Holds a robot's battery down and sideways on a flat steel cradle that is lifted in from below. 300 a year. All sizes are from the centre of the cradle's upper face, with y across the battery.

- The battery is 154 mm wide and 97 mm high, and its underside stands 4.4 mm above the datum.
- A foam pad, 120 mm long across the battery and 30 mm wide, lies on top and should be pressed to 3.9 mm.
- Screws come up through the cradle: M4 at (±10, ±94). The fitter has no hand free for their upper ends.
- The whole assembly rises through the robot's 4 mm floor plate. Beyond the battery's sides the way through is a slot, 44 mm in x, that ends at y ±106.
- The battery's plugs on top begin at x 53.
- Loads: 120 N upward or sideways in a jolt. Dry indoor use.

A top-hat strap, lasered and bent from 2 mm DC01, goes over the battery in one piece. It is 40 mm wide, which passes the 44 mm slot with 2 mm each side and stays well clear of the plugs.

The legs are 156 mm apart inside, so the battery has 1 mm on each side. The height follows from the stack: 4.4 + 97 + 3.9 + 2 = 107.3 mm.

The feet are 24 mm wide, making 208 mm over all, and carry 5.4 mm holes for M4 self-clinching nuts. The screws can then be driven from below with nothing to hold above.

For an upward jolt of 120 N, spread by the 120 mm pad, I take the top as a beam hinged at the legs. The moment is 60 × 78 − 60 × 30 = 2.9 N m, about 108 MPa, and the bent corners lower it further. The strap is zinc plated.

CAD program (OpenSCAD, mm):

```openscad
// Battery strap.

$fn = 96;

CLINCH_4_HOLE = 5.4;  // hole for an M4 self-clinching nut
SHEET = 2;  // thickness of the strap's sheet
BASE_Z = 39;
BATTERY_W = 154;
BATTERY_H = 97;
BATTERY_PLAY = 1;
PAD_T = 6;
LOW_SQUEEZE = 1.6;
TOP_SQUEEZE = 2.1;
BATTERY_Z = BASE_Z + PAD_T - LOW_SQUEEZE;
STRAP_W = 40;
STRAP_Y = BATTERY_W / 2 + BATTERY_PLAY + SHEET;
STRAP_FOOT = 24;
STRAP_HOLES = [20, 188];
STRAP_H = BATTERY_Z + BATTERY_H + PAD_T - TOP_SQUEEZE + SHEET - BASE_Z;
eps = 0.1;

function arc(centre, r, from, to, steps = $fn / 4) =
    [for (i = [0:steps]) let (a = from + (to - from) * i / steps) centre + r * [cos(a), sin(a)]];

function reverse(points) = [for (i = [len(points) - 1:-1:0]) points[i]];

function flip(points) = [for (p = points) [-p.x, p.y]];

// One skin of the sheet's right half, from the top bend to the end of the foot.
function skin(width, height, foot, t, top_r, foot_r) = [
    each arc([width / 2 - 2 * t, height - 2 * t], top_r, 90, 0),
    each arc([width / 2 + t, 2 * t], foot_r, 180, 270),
    [width / 2 + foot, 2 * t - foot_r]
];

// A top hat: width over its legs, height over all, feet that stand out from the legs.
// The sheet is bent with an inside radius of one thickness.
module hat_section(width, height, foot, t) {
    upper = skin(width, height, foot, t, 2 * t, t);
    lower = skin(width, height, foot, t, t, 2 * t);
    polygon([
        each reverse(flip(upper)),
        each upper,
        each reverse(lower),
        each flip(lower)
    ]);
}

// The four corners of a centred pattern.
module grid(size) {
    for (sx = [-1, 1], sy = [-1, 1])
        translate([sx * size.x / 2, sy * size.y / 2, 0])
            children();
}

module strap() {
    difference() {
        rotate([90, 0, 90])
            linear_extrude(STRAP_W, center = true)
                hat_section(2 * STRAP_Y, STRAP_H, STRAP_FOOT, SHEET);
        grid(STRAP_HOLES)
            translate([0, 0, -eps])
                cylinder(h = SHEET + 2 * eps, d = CLINCH_4_HOLE);
    }
}

strap();
```
